One shaft carries the torque from a hollow-shaft worm gearbox to a track sprocket, and carries the gearbox itself.

Positions run outboard from the gearbox's middle. The hollow shaft is cast iron, 35 mm bore, from -70 to +70 mm, with a 10 mm keyway right through. Two bearing units with 35 mm bore have their middles at 131 and 271 mm. The ductile iron sprocket is centred at 201 mm, its hub filling the space between their inner rings; it also has a 35 mm bore and a 10 mm keyway. Use standard 10 × 8 keys.

The gearbox, 30 kg with its motor, must not creep along the shaft. You have from -90 to +300 mm.

Peak torque is 480 N m in both directions. The track pulls the sprocket with up to 12.7 kN: 9.45 kN from its tension and 3.2 kN from the drive. Wet and muddy outside the gearbox. We make 120 a year.

Both bearing units, the sprocket and the gearbox have 35 mm bores, so the shaft is one diameter, 34.98 mm, and everything slides on. The sprocket sits midway between bearings 140 mm apart: 12.7 kN × 140 / 4 = 445 N m. Through the keyseat that is 125 MPa in bending and 62 MPa in torsion, about 165 MPa combined. C45 carries this without hardening.

It is turned from bar, 371 mm long, from -80 to +291 mm, and zinc plated. A 42 mm collar, 6 mm wide, stops the gearbox on the outboard side. A groove for a circlip and washer holds it on the other, with 0.3 mm of play.

Three keyseats, 5 mm deep and 63 mm long, are milled in one line. At peak torque the keys pass 480 / 0.0175 = 27 kN. The sprocket's ductile iron takes that on one key, at about 170 MPa. The gearbox's cast iron gets two keys, which halves the pressure.

CAD program (FreeCAD, mm):

```python
"""Sprocket shaft. z runs outboard from the middle of the chassis, 208 mm inboard of the gearbox's middle; the keys face +x."""

import FreeCAD as App
import Part
from FreeCAD import Vector

GAUGE = 818
TRACK_X = GAUGE / 2
TRACK_W = 180
LEAD_IN = 0.5
SHAFT_BORE, SHAFT_D, COLLAR_D, COLLAR_L = 35, 34.98, 42, 6
KEY_W = 10
KEY_H = 8
KEY_L = 63
KEY_SEAT = 5
SHAFT_CLIP, SHAFT_GROOVE_W = (33, 1.5, 5.6, 3.9, 2.5, 5), 1.6  # DIN 471 35: groove, thickness, lug, back, plier hole, gap
SHAFT_WASHER, SHAFT_PLAY = (SHAFT_BORE, 45, 2.5), 0.3  # DIN 988
GEARBOX_X = 208
BOX_HUB = 70
SHAFT_Z = (GEARBOX_X - BOX_HUB - 10, TRACK_X + TRACK_W / 2)  # both ends, from the middle of the chassis
COLLAR_Z = GEARBOX_X + BOX_HUB
SHAFT_CLIP_Z = GEARBOX_X - BOX_HUB - SHAFT_PLAY - SHAFT_WASHER[2]
KEY_Z = (GEARBOX_X - 35, GEARBOX_X + 35, TRACK_X)


def keyway(z):
    x = SHAFT_BORE / 2 - KEY_SEAT
    r = KEY_W / 2
    h = KEY_L / 2 - r
    a, b = Vector(x, r, z - h), Vector(x, r, z + h)
    c, d = Vector(x, -r, z + h), Vector(x, -r, z - h)
    outline = Part.Wire([
        Part.LineSegment(a, b).toShape(),
        Part.Arc(b, Vector(x, 0, z + KEY_L / 2), c).toShape(),
        Part.LineSegment(c, d).toShape(),
        Part.Arc(d, Vector(x, 0, z - KEY_L / 2), a).toShape(),
    ])
    return Part.Face(outline).extrude(Vector(KEY_H, 0, 0))


shaft = Part.makeCylinder(SHAFT_D / 2, SHAFT_Z[1] - SHAFT_Z[0], Vector(0, 0, SHAFT_Z[0]))
shaft = shaft.makeChamfer(2 * LEAD_IN, [e for e in shaft.Edges if isinstance(e.Curve, Part.Circle)])
collar = Part.makeCylinder(COLLAR_D / 2, COLLAR_L, Vector(0, 0, COLLAR_Z))  # bears on the gearbox's hollow shaft
shaft = shaft.fuse(collar).removeSplitter()

groove_base = Vector(0, 0, SHAFT_CLIP_Z - SHAFT_GROOVE_W)
groove = Part.makeCylinder(SHAFT_D, SHAFT_GROOVE_W, groove_base).cut(
    Part.makeCylinder(SHAFT_CLIP[0] / 2, SHAFT_GROOVE_W, groove_base)
)
shaft = shaft.cut(groove)

for z in KEY_Z:
    shaft = shaft.cut(keyway(z))

result = shaft.removeSplitter()
Part.show(result)
```
